- Colours the light on the side of a patrol robot, so that police markings show by day and by night.
- It lies on a flat, clear light guide 2 mm thick. From the arm's shoulder, along the arm, the guide's outline wraps a circle of 32 mm radius at 125 mm and one of 16 mm radius at 318 mm.
- An LED bar behind the guide runs from 110 to 270 mm and is 22 mm wide.
- The guide's edge must stay visible all round as a pale glowing line.
- No load but a wipe or a knock; sun and rain.
- 120 a year, one on each side of the robot.

A tinted acrylic sheet lets light through, keeps its colour outdoors and can be bonded flat to the guide. Two millimetres is enough, since the guide supports it everywhere.

The outline repeats the guide's with both radii 5 mm smaller: 27 mm at 125 mm and 11 mm at 318 mm. That leaves an even 5 mm border of clear guide, the glowing line that was asked for. The lens runs from 98 to 329 mm, so it covers the whole LED bar.

It is symmetrical about its length and flat, so one part serves both sides of the robot. Laser cutting leaves acrylic with a smooth, bright edge that needs no finishing, and no tool is needed for 120 pieces.

The part in FreeCAD (millimetres):

```python
"""Arm lens."""

import math
import FreeCAD as App
import Part
from FreeCAD import Vector

ARM_LENS = ((125, 27), (318, 11))


def teardrop(a, b):
    """The outline round two circles on the -y axis, each (distance, radius)."""
    (s0, r0), (s1, r1) = a, b
    lean = math.asin((r0 - r1) / (s1 - s0))
    c, s = math.cos(lean), math.sin(lean)
    top_right = Vector(r0 * c, -s0 - r0 * s, 0)
    top_left = Vector(-r0 * c, -s0 - r0 * s, 0)
    tip_left = Vector(-r1 * c, -s1 - r1 * s, 0)
    tip_right = Vector(r1 * c, -s1 - r1 * s, 0)
    top = Part.Arc(top_right, Vector(0, r0 - s0, 0), top_left)
    tip = Part.Arc(tip_left, Vector(0, -s1 - r1, 0), tip_right)
    return Part.Face(Part.Wire([
        top.toShape(),
        Part.LineSegment(top_left, tip_left).toShape(),
        tip.toShape(),
        Part.LineSegment(tip_right, top_right).toShape(),
    ]))


result = teardrop(*ARM_LENS).extrude(Vector(0, 0, 2))
Part.show(result)
```
